Design the longer of two nested contacts that together carry one pole, 250 A, from a 6.00 ±0.20 mm busbar; this one takes about 130 A. Measured from the bar's middle plane, the connector's centre height and its mounting face, the shorter contact lies against its inner side, 5.7 mm out, and a thin steel spring is riveted behind it with 2 mm rivets 5.5 mm back, at centre height and 7.5 mm below. The seat leans 0.6 degrees toward the bar. The shorter contact is welded to this one, so the pole's whole 250 A leaves through this one's weld to a flat copper face 8 mm above centre, which runs from 4.2 to 27.4 mm back and from 1.5 mm past the middle plane to 7 mm out. The other pole's copper bar starts 15.4 mm back and 8 mm below centre. The bar's slot is 6.9 mm wide at its throat, the whole connector may take 80 N to mate, and parts reach 105 °C. Yearly need: 100,000.

Low mating force and high current pull against each other, so the contact is a comb: six fingers, 3 x 1 mm, at 3.8 mm pitch. They leave a free gap of about 4.86 mm to the opposite pole, and a nominal bar spreads each by 0.57 mm. Over 24.4 mm that gives 3EIδ/L³, just under 4 N, and about 180 MPa at the root.

Plain copper would take a set, so I choose spring-tempered C18150, with a yield of 480 MPa. It comes from a progressive die. The fingers are dipped in silver over nickel after welding, which keeps the weld face bare.

Each finger bends in at 35 degrees to its crown and out again, so its tip ends 0.5 mm further from the middle than the edge of the slot's throat, and the bar cannot stub it. The back of the comb turns a 90 degree flange, 23.2 mm long, onto the copper face. Its lower rear corner is cut away, which keeps 2.4 mm to the other pole's bar.

The model, in FreeCAD:

```python
"""Power contact.

x runs out from the bar's middle plane, y up from centre height, z toward the bar from the mounting face.
The part is drawn upright; on its seat it is turned 0.6 degrees about y, which brings the fingers closer to the bar.
A tail is a pole's copper bar, to which the flange is welded.
"""

import math

import FreeCAD as App
import Part
from FreeCAD import Vector

clip_wall = 2
nose_l = 30
box_w = 28
cover_end = 30
pad_h = 0.6
fingers, finger_pitch, finger_gap, finger_root = 6, 3.8, 0.8, -0.5
comb_h = fingers * finger_pitch - finger_gap
inner_x, inner_t, comb_t, comb_r, comb_knee = 4.9, 0.8, 1, 1, 1.5
comb_x = inner_x + inner_t
flange_z, flange_x, relief, pole_gap = 4.2, -1.5, 1.2, 2.4
rivet_hole = 2.1
rivet_spots = [(0, -5.5), (-7.5, -5.5)]
tail_y = 8
tail_w = 12
tail_end = cover_end - clip_wall - pad_h
tail_front = tail_end - tail_w
flange_y = tail_y - comb_t - inner_t - comb_r
neck_y, comb_low, comb_step = flange_y - 0.5, tail_y - pole_gap, tail_front - pole_gap
comb_runs = [tail_end + comb_knee, (1.9, 2), 17.9, (33, 1), 3.3, (-70, 1), 2.1]  # on the leaning seat: a free gap of 4.86 between the poles, and tips 0.5 further out than the throat's edge


def flange_runs(face):
    """The flanges of a pole's two combs bend about one centre."""
    centre = inner_x - comb_r
    return [1, (90, face - centre), centre - flange_x]


def trace_side(side):
    """Draws one side of a strip: a line, then an arc and a line for each bend."""
    edges = [Part.LineSegment(side[0], side[1]).toShape()]
    for i in range(2, len(side), 3):
        edges.append(Part.Arc(side[i - 1], side[i], side[i + 1]).toShape())
        edges.append(Part.LineSegment(side[i + 1], side[i + 2]).toShape())
    return edges


def strip(start, heading, runs, thick):
    """The section of a bent strip whose middle line leaves start at heading."""
    x, y = start
    a = math.radians(heading)
    middle = [(x, y, a)]
    x, y = x + runs[0] * math.cos(a), y + runs[0] * math.sin(a)
    middle.append((x, y, a))
    for (angle, radius), length in zip(runs[1::2], runs[2::2]):
        r = math.copysign(radius + thick / 2, angle)
        cx, cy = x - r * math.sin(a), y + r * math.cos(a)
        turn = math.radians(angle)
        for b in (a + turn / 2, a + turn):
            x, y = cx + r * math.sin(b), cy - r * math.cos(b)
            middle.append((x, y, b))
        a += turn
        x, y = x + length * math.cos(a), y + length * math.sin(a)
        middle.append((x, y, a))

    half = thick / 2
    left = [Vector(px - half * math.sin(b), py + half * math.cos(b), 0) for px, py, b in middle]
    right = [Vector(px + half * math.sin(b), py - half * math.cos(b), 0) for px, py, b in reversed(middle)]
    edges = trace_side(left)
    edges.append(Part.LineSegment(left[-1], right[0]).toShape())
    edges += trace_side(right)
    edges.append(Part.LineSegment(right[-1], left[0]).toShape())
    return Part.Face(Part.Wire(edges))


def span(u0, u1, v0, v1, r=0):
    """A cutter with a rectangular section between limits, with corners of radius r."""
    block = Part.makeBox(box_w, u1 - u0, v1 - v0, Vector(0, u0, v0))
    if r:
        block = block.makeFillet(r, [e for e in block.Edges if e.BoundBox.XLength > box_w / 2])
    return block


face = comb_x
runs = comb_runs
thick = comb_t

comb = strip((face + thick / 2, -tail_end), 90, runs, thick).extrude(Vector(0, 0, comb_h))
comb.Placement = App.Placement(Vector(0, comb_h / 2, 0), App.Rotation(Vector(1, 0, 0), 90))

# The gaps between the fingers and the rivet holes
for i in range(fingers - 1):
    y = (i - (fingers - 2) / 2) * finger_pitch
    z = finger_root + finger_gap / 2
    slot = Part.makeBox(box_w, finger_gap, nose_l - finger_gap / 2, Vector(0, y - finger_gap / 2, z))
    root = Part.makeCylinder(finger_gap / 2, box_w, Vector(0, y, z), Vector(1, 0, 0))
    comb = comb.cut(slot.fuse(root))
for y, z in rivet_spots:
    comb = comb.cut(Part.makeCylinder(rivet_hole / 2, box_w, Vector(0, y, z), Vector(1, 0, 0)))

# A step round the other pole's tail, room for the flange, and a relief beside its bend
comb = comb.cut(span(-comb_h, -comb_low, -2 * cover_end, -comb_step, pole_gap))
comb = comb.cut(span(flange_y, comb_h, -cover_end, -flange_z))
comb = comb.cut(span(neck_y, comb_h, -flange_z, relief - flange_z, 0.5))

# Flange that is welded to the tail
flange = strip((face + thick / 2, flange_y - 1), 90, flange_runs(face), thick)
flange = flange.extrude(Vector(0, 0, tail_end - flange_z)).translated(Vector(0, 0, -tail_end))

result = comb.fuse(flange).removeSplitter()
Part.show(result)
```
